A winch with an upright shaft hangs in front of an overhead beam. One part ties its bearing block and its motor plate to the beam and keeps their shafts in line. Datum: shaft axis, and the mean height at which the ropes pull (z = 0).

- Beam: front face 115 mm behind the axis, underside at z = 45. M8 bolts arrive through it from behind at x = ±90, z = 60 and 103.
- Ceiling at z = 135.
- Bearing block, 76 mm wide: M8 threads at x = ±24, z = −97.7 and −131.7; 6 mm dowels at x = ±24, z = −114.7.
- Motor plate, 90 mm wide: M8 threads at x = ±30, dowels at x = ±15, all at z = −251.5.
- Block and plate will be cut to suit this part's thickness.
- Net rope pull: 210 N sideways, 1 kN in a fall. At 210 N it may let the axis shift 0.2 mm.
- 12 a year.

One flat plate behind both units is the simplest way to hold two shafts in line, and its face is the common reference.

The pull acts about 100 mm in front of the plate and twists it with 21 N m between block and beam. At 15 mm thick, over 158 mm of height, the axis shifts about 0.06 mm. At 8 mm it would shift 0.4 mm. The thickness also gives the beam's M8 bolts 15 mm of thread, so no nuts are needed in front.

The outline is 210 mm wide at the beam and tapers to 90 mm at the motor plate. Screws for block and motor plate pass through 9 mm holes from behind, below the beam, where a key reaches them. Clearance holes can't keep the shafts in line, so each unit also has two 6 mm dowels.

The plate is laser cut from 6061, then drilled in a jig. The dowel holes are reamed through plate and unit together, with the shafts set in line.

CAD program (build123d, mm):

```python
"""Winch spine. x = 0 and z = 0 are the brief's; y = 0 is the plate's rear face, on the beam, 115 behind the shaft axis, and the plate reaches forward to y = -15."""

import math
from build123d import *

Y = Vector(0, 1, 0)
CLEAR = {3: 3.4, 4: 4.5, 5: 5.5, 6: 6.6, 8: 9, 10: 11}  # clearance holes
RAIL_TOP = 4400
DOWEL_D = 6
B6205 = (25, 52, 15)
BEAM_FIX_Z = (4335, 4378)
SIDE_Z = 4275
SIDE_HALF = 105
SIDE_BACK_T = 15
SIDE_FIX_X = 90
CONE_L = 72
CONE_RECESS = (148, 14)
CONE_SPACER_L = 26
SIDE_PLAY = 0.3
SIDE_BLOCK = (76, 62)
SIDE_BLOCK_EDGE = [(x, z) for x in (-24, 24) for z in (-14, -48)]
SIDE_MOTOR_Z, SIDE_MOTOR_T, SIDE_MOTOR_FIX, SIDE_MOTOR_PINS = 4016, 15, 30, 15


def outline(*corners):
    """A face from corners (x, y) or (x, y, radius)."""
    points, stops = [Vector(*c[:2]) for c in corners], []
    for k, p in enumerate(points):
        r = corners[k][2] if len(corners[k]) > 2 else 0
        a, b = (points[k - 1] - p).normalized(), (points[(k + 1) % len(points)] - p).normalized()
        half = math.radians(a.get_angle(b)) / 2
        stops.append((p + a * (r / math.tan(half)), p + (a + b).normalized() * (r / math.sin(half) - r), p + b * (r / math.tan(half))) if r else (p,))
    edges = []
    for here, there in zip(stops, stops[1:] + stops[:1]):
        if len(here) == 3:
            edges.append(Edge.make_three_point_arc(*here))
        if (there[0] - here[-1]).length > 1e-6:
            edges.append(Edge.make_line(here[-1], there[0]))
    face = Face(Wire(edges))
    return face if face.normal_at().Z > 0 else -face


def bosses(d, length, way, *points, mode=Mode.ADD):
    """Cylinders that start at the points and run along way."""
    with Locations(*[Plane(origin=p, z_dir=way) for p in points]):
        Cylinder(d / 2, length, align=(Align.CENTER, Align.CENTER, Align.MIN), mode=mode)


def holes(d, depth, way, *points):
    bosses(d, depth, way, *points, mode=Mode.SUBTRACT)


CONE_HUB = CONE_L - CONE_RECESS[1]
SIDE_BEARINGS = [-CONE_HUB - k * (CONE_SPACER_L + B6205[2]) for k in (2, 1)]
SIDE_BLOCK_TOP = SIDE_BEARINGS[1] + B6205[2] + SIDE_PLAY
SIDE_BLOCK_PINS = [(x, -SIDE_BLOCK[1] / 2) for x, _ in SIDE_BLOCK_EDGE[::2]]


def spine_spots():
    """(x, z) of the screws that hold the bearing block and the motor plate."""
    return [(x, SIDE_BLOCK_TOP + z) for x, z in SIDE_BLOCK_EDGE] + [(s * SIDE_MOTOR_FIX, SIDE_MOTOR_Z + SIDE_MOTOR_T / 2 - SIDE_Z) for s in (-1, 1)]


def spine_pins():
    """(x, z) of the dowels that keep the bearing block, and those that keep the motor plate, in line."""
    return [(x, SIDE_BLOCK_TOP + z) for x, z in SIDE_BLOCK_PINS], [(s * SIDE_MOTOR_PINS, SIDE_MOTOR_Z + SIDE_MOTOR_T / 2 - SIDE_Z) for s in (-1, 1)]


low, top = SIDE_MOTOR_Z - 10 - SIDE_Z, RAIL_TOP - 5 - SIDE_Z
side = [(45, low, 10), (SIDE_HALF, 0, 10), (SIDE_HALF, top, 6)]
with BuildPart() as p:
    extrude(Plane.XZ * outline(*side, *[(-x, z, r) for x, z, r in side[::-1]]), SIDE_BACK_T)
    holes(CLEAR[8], SIDE_BACK_T, -Y, *[(x, 0, z) for x, z in spine_spots()])
    holes(DOWEL_D, SIDE_BACK_T, -Y, *[(x, 0, z) for pair in spine_pins() for x, z in pair])
    holes(8, SIDE_BACK_T, -Y, *[(s * SIDE_FIX_X, 0, z - SIDE_Z) for s in (-1, 1) for z in BEAM_FIX_Z])

result = p.part
```
